On a vacuum lifter's head, a rotary actuator turns the glass from side to side. This part bolts to the actuator's front face and carries two side lugs, on which the rest of the head hangs.

Datum: the centre of the actuator's bolt pattern, y to the side and z up.

- Four M12 threads, 24 mm deep, at y = ±38 and z = ±57.
- The actuator's face spans y = ±54 and z = -76 to +75.
- Lugs: 12 mm thick, from y = 58 to 70 on each side, and from z = -123 to +92.
- An 800 kg pane hangs 444 mm ahead of the face.
- Rain and site dirt.
- 40 needed a year.

The pane makes 7.85 kN x 0.444 m = 3.5 kN m at the face, pulling the top away and pressing the bottom on. With the pressure near the face's lower edge, each upper screw carries about 13 kN, so four M12 are enough.

A flat 15 mm plate spreads this between lugs and screws. It is 140 mm wide, so the lugs stand flush with its edges, and 215 mm high, equal to the lugs, so each has a full-length weld. M12 x 30 screws pass through 13.5 mm holes and engage 15 mm of thread. Their heads end about 11 mm from the lugs, which leaves room for a key.

S355 welds readily to the lugs. The plate is laser cut, tumbled and drilled, and painted after welding.

CAD program (CadQuery, mm):

```python
"""Hitch back. Here x runs to the side and y up, with the centre of the bolt pattern at y = 35; the lugs stand on the face at z = 0, and the actuator is at z = 15."""

import cadquery as cq

CLEAR = {3: 3.4, 4: 4.5, 5: 5.5, 6: 6.6, 8: 9, 10: 11, 12: 13.5, 16: 17.5}
HEAD_PLATE_T = 15
HEAD_Z = (-57, 127)
HITCH_SCREWS = [(y, z) for y in (-38, 38) for z in (-22, 92)]
HITCH_Y = 58
HITCH_T = 12

half = HITCH_Y + HITCH_T
result = (
    cq.Workplane("XY")
    .moveTo(0, (HEAD_Z[1] - 88) / 2)
    .rect(2 * half, HEAD_Z[1] + 88)
    .extrude(HEAD_PLATE_T)
    .pushPoints(HITCH_SCREWS)
    .circle(CLEAR[12] / 2)
    .cutThruAll()
)
```
